One person opens and shuts a DN100 water valve with this wheel, in a damp duct, perhaps in gloves.

Heights are from the shoulder on the stem where the hub rests:
- Stem end: 13.7 mm square, rounded to 17 mm over its corners, 18.5 mm tall, tapped M8. The shoulder is 17 mm in diameter.
- An M8 bolt with a washer of 24 × 2 mm must clamp the wheel, not the stem.
- Torque: up to 55 N·m, with both hands.
- Room: 220 mm in diameter; nothing above 84 mm. A rubber cap ends 9 mm below the shoulder.
- It must show which way shuts: clockwise.
- 4,000 a year.

Force at the hands sets the diameter. With a 196 mm rim, gripped at its middle on 176 mm, 55 N·m takes 55 / 0.176 = 312 N a hand; a much smaller wheel would be hard work, and 220 mm is the limit.

Cast iron is cheap and stiff enough, and sand casting gives rim, spokes and hub in one piece. Epoxy keeps off rust. The rim is 20 mm wide and 19.5 high with a rounded crown, so it fills a gloved hand. Three spokes climb from the hub to the rim, whose underside is 18 mm above the shoulder. They are widest at the mould's parting and drafted both ways. A raised arrow on the rim points clockwise. Alone it could as well mean "open", so its head points at the word SHUT, in raised letters 8 mm high that stand 1 mm proud of the crown, as the arrow does. The word is upright to someone who reads it from outside the rim.

The hub is drilled 14.5 mm and broached to a 14 mm square, right through so that the broach can pass. Its washer seat lies at 19 mm, 0.5 above the stem's end, so the bolt clamps the wheel.

The part in build123d (millimetres):

```python
"""Handwheel."""

import math
from functools import cache
from build123d import *

square = 14
pilot_d = 14.5
wheel_d = 196
rim_w = 20
rim_h = 19.5
rim_z = 18
rim_edge = 2
rim_crown = 8.5
hub_d, hub_h, washer_seat_d, washer_z = 46, 21, 26, 19  # the hub rises just past the mould's parting
spokes, spoke_rows = 3, [  # radius, width, underside, top
    (17, 27, 6, 20.7), (24, 21, 7.5, 21.3), (32, 19.5, 9, 22.5), (44, 19.5, 11.5, 25), (56, 19.5, 14, 27.5), (66, 19.5, 16, 30),
    (75, 19.5, 17.8, 32.5), (86, 19.5, 18.8, 35)]
spoke_blend = 4  # into the rim, above the mould's parting
arrow_from, arrow_to, arrow_proud = -38, -58, 1  # the way to shut
word_from, word_pitch, letter_w, letter_h, letter_bar = -82, 5, 5.5, 8, 1.8  # SHUT, ahead of the arrow; sizes at the letters' foot
word_strokes = [  # each letter's strokes, from x, y to x, y; 1 is half the letter's width or height
    [(-1, 1, 1, 1), (-1, 0, -1, 1), (-1, 0, 1, 0), (1, -1, 1, 0), (-1, -1, 1, -1)],  # S
    [(-1, -1, -1, 1), (-1, 0, 1, 0), (1, -1, 1, 1)],  # H
    [(-1, -1, -1, 1), (-1, -1, 1, -1), (1, -1, 1, 1)],  # U
    [(-1, 1, 1, 1), (0, -1, 0, 1)]]  # T
wheel_parting = rim_z + rim_edge
up = (Align.CENTER, Align.CENTER, Align.MIN)


def tan(degrees):
    return math.tan(math.radians(degrees))


def spoke_section(r, width, low, high):
    """A spoke at radius r, widest at the parting."""
    below, above = wheel_parting - low, high - wheel_parting
    with BuildSketch(Plane.YZ.offset(r)) as section:
        half = [(width / 2 - below * tan(5), low), (width / 2, wheel_parting), (width / 2 - above * tan(5), high)]
        Polygon(*half, *[(-y, z) for y, z in half[::-1]], align=None)
        fillet(section.vertices().group_by(Axis.Y)[0], 3 * below / (below + 3))
        fillet(section.vertices().group_by(Axis.Y)[-1], 3 * above / (above + 3))
    return section.sketch


@cache
def wheel_blank(stock=0):
    """The casting, with stock under its hub."""
    outer, inner, top, lean = wheel_d / 2, wheel_d / 2 - rim_w, rim_z + rim_h, (rim_h - rim_edge) * tan(4)
    middle, crown = (outer + inner) / 2, top - 3
    with BuildPart() as spoke:
        loft([spoke_section(*row) for row in spoke_rows])
    with BuildPart() as arrow:
        with BuildSketch(Plane.XY.offset(crown)):
            with BuildLine(mode=Mode.PRIVATE) as line:
                CenterArc((0, 0), middle, arrow_from, arrow_to - arrow_from)
            SlotArc(line.wire(), 4)
            with PolarLocations(middle, 1, arrow_to):
                RegularPolygon(7, 3, rotation=-90)
        extrude(amount=top + arrow_proud - crown, taper=10, dir=(0, 0, 1))
    half_w, half_h = (letter_w - letter_bar) / 2, (letter_h - letter_bar) / 2
    with BuildPart() as word:  # the letters' tops point at the hub
        for k, strokes in enumerate(word_strokes):
            for x1, y1, x2, y2 in strokes:
                with BuildSketch(Plane.XY.offset(top - 1)):
                    with Locations(Rot(0, 0, word_from + k * word_pitch + 90) * Pos((x1 + x2) / 2 * half_w, (y1 + y2) / 2 * half_h - middle, 0)):
                        Rectangle((x2 - x1) * half_w + letter_bar, (y2 - y1) * half_h + letter_bar)
                extrude(amount=1 + arrow_proud, taper=10, dir=(0, 0, 1))
    with BuildPart() as wheel:
        with BuildSketch(Plane.XZ) as section:
            Polygon((inner, rim_z), (outer, rim_z), (outer, wheel_parting), (outer - lean, top), (inner + lean, top), (inner, wheel_parting), align=None)
            fillet(section.vertices().group_by(Axis.Y)[0], rim_edge - 0.01)
            fillet(section.vertices().group_by(Axis.Y)[-1], rim_crown)
            Polygon((0, -stock), (hub_d / 2 - (wheel_parting + stock) * tan(3), -stock), (hub_d / 2, wheel_parting),
                    (hub_d / 2 - 1, hub_h), (0, hub_h), align=None)
        revolve(axis=Axis.Z)
        with PolarLocations(0, spokes, 90):
            add(spoke.part)
        underside = split(bisect_by=Plane.XY.offset(wheel_parting), keep=Keep.BOTTOM, mode=Mode.PRIVATE)
        split(bisect_by=Plane.XY.offset(wheel_parting))
        fillet(wheel.edges().filter_by(GeomType.BSPLINE).filter_by(lambda e: e.center().length > inner), spoke_blend)
        add([underside, arrow.part, word.part])
    return wheel.part


with BuildPart() as wheel:
    add(wheel_blank())
    with Locations((0, 0, hub_h)):
        CounterBoreHole(pilot_d / 2, washer_seat_d / 2, hub_h - washer_z)
    Box(square, square, hub_h, align=up, mode=Mode.SUBTRACT)

result = wheel.part
```
